The tip of a pallet fork needs a wall that finds its way into a pallet opening and takes the knocks when it misses, at up to 0.3 m/s and 2.6 kN of push. Taking the fork's top face and centre line as datum, the fork is a channel 180 mm wide and 60 mm deep with 6 mm flanges, which end 140 mm behind the tip; its 6 mm top plate runs on, narrowing by 20 degrees on each side to about 80 mm at the tip, with corners of 20 mm radius. An 18 mm optical sensor looks out along the centre line, 25 mm below the top, from a seat 40 mm wide fixed behind the wall. Yearly need: 400.

I fold the whole wall from one strip of 6 mm S355, so that no weld lies at the two corners that hit first. It follows the top plate's edge: 20 degree flanks, 20 mm outside radius, and a flat front about 52 mm wide that takes the 40 mm sensor seat.

At 6 mm it matches the flanges. Its ends reach as far down as theirs, 60 mm below the top face, and the 20 degree turn leaves an open V for the butt weld.

The front is shallower than the fork. It reaches 48 mm below the top face, 12 mm higher than the flanges, so the tip clears low edges on the floor. Over 110 mm of each flank the lower edge slopes down to full depth, which leaves no step to catch a board.

A 20 mm opening lets the sensor look through while steel around it takes the blow. Outline and opening are laser-cut before folding.

The model, in build123d:

```python
"""Fork nose. Carries the channel's flanges on round the tip: its ends are butt-welded to theirs, at their full depth.

z = 0 is the fork's top face and y = 0 its centre line. The tip stands at x = -1450 and points to -x; left and right are as seen from the tip.
"""

import math
from build123d import *

SIDES = (-1, 1)  # right, left
UP = (0, 0, 1)
AHEAD = (1, 0, 0)
LEFT = (0, 1, 0)
CUT = Mode.SUBTRACT


def sin(degrees):
    return math.sin(math.radians(degrees))


def cos(degrees):
    return math.cos(math.radians(degrees))


def polar(radius, degrees, z):
    return (radius * cos(degrees), radius * sin(degrees), z)


def at(point, way=UP):
    """A place whose z axis points that way."""
    way = Vector(way).normalized()
    across = Vector(LEFT) if abs(way.X) > 0.7 else Vector(AHEAD)
    return Plane(point, x_dir=across - way * across.dot(way), z_dir=way).location


HEEL_X = -300
FORK_LONG = 1150
FORK_WIDE = 180
FORK_DEEP = 60
FORK_T = 6
FORK_TIP, NOSE_LONG, NOSE_ANGLE, NOSE_HIGH, NOSE_R, NOSE_RAMP = HEEL_X - FORK_LONG, 140, 20, 42, 20, 110
NOSE_X = FORK_TIP + NOSE_LONG
TIP_OPENING = 20
SENSOR_SEAT_T = 10
SENSOR_SEAT_HIGH = 38
TIP_SENSOR = at((FORK_TIP + FORK_T + SENSOR_SEAT_T, 0, -FORK_T - SENSOR_SEAT_HIGH / 2), AHEAD)


def boss(d, z0, z1, places=(Location(),), mode=Mode.ADD):
    with Locations(*[place * Pos(0, 0, (z0 + z1) / 2) for place in places]):
        Cylinder(d / 2, abs(z1 - z0), mode=mode)


def holes(places, d, depth=30, start=0):
    """Holes that run from those places against their z axes."""
    boss(d, -start, -depth, places, CUT)


def outline(corners, radius=0):
    """A face through corners (u, v) or (u, v, radius)."""
    with BuildSketch() as sketch:
        Polygon(*[corner[:2] for corner in corners], align=None)
        for corner in corners:
            if size := (corner[2] if len(corner) > 2 else radius):
                fillet(sketch.vertices().sort_by_distance((*corner[:2], 0))[0], size)
    face = sketch.face()
    return face if face.normal_at().Z > 0 else -face


def folded(corners, thickness, radius):
    """The section of a folded sheet, which lies to the left of the line through the corners."""
    points = [Vector(*corner) for corner in corners]
    inward = [Vector(UP).cross((b - a).normalized()) for a, b in zip(points, points[1:])]
    mitres = [inward[0], *[(a + b) / (1 + a.dot(b)) for a, b in zip(inward, inward[1:])], inward[-1]]
    inner = [point + mitre * thickness for point, mitre in zip(points, mitres)]
    radii = [(0, 0), *[(radius + thickness, radius) if a.cross(b).Z > 0 else (radius, radius + thickness) for a, b in zip(inward, inward[1:])], (0, 0)]
    return outline([(p.X, p.Y, r) for p, (r, _) in zip(points, radii)] + [(p.X, p.Y, r) for p, (_, r) in zip(inner, radii)][::-1])


def mirrored(half):
    """The corners of an outline from those of its left half."""
    return half + [(x, -y, *radius) for x, y, *radius in half[::-1]]


def nose_edge(x):
    """The left flank of the taper, which runs out to the channel's full width."""
    return (x, FORK_WIDE / 2 - (NOSE_X - FORK_T * sin(NOSE_ANGLE) - x) * sin(NOSE_ANGLE) / cos(NOSE_ANGLE))


end = nose_edge(NOSE_X - FORK_T * sin(NOSE_ANGLE))
with BuildPart() as nose:
    with BuildSketch(Plane.XY.offset(-FORK_T)):
        add(folded(mirrored([end, nose_edge(FORK_TIP)]), FORK_T, NOSE_R - FORK_T))
    extrude(amount=-NOSE_HIGH)
    for side in SIDES:
        with BuildSketch(Plane((end[0], side * end[1], 0), x_dir=polar(1, side * NOSE_ANGLE, 0), z_dir=polar(1, side * NOSE_ANGLE - 90, 0))):
            add(outline([(0, -FORK_DEEP), (0, -FORK_T - NOSE_HIGH), (-NOSE_RAMP, -FORK_T - NOSE_HIGH)]))
        extrude(amount=side * FORK_T)
    holes([TIP_SENSOR], TIP_OPENING)

result = nose.part
```
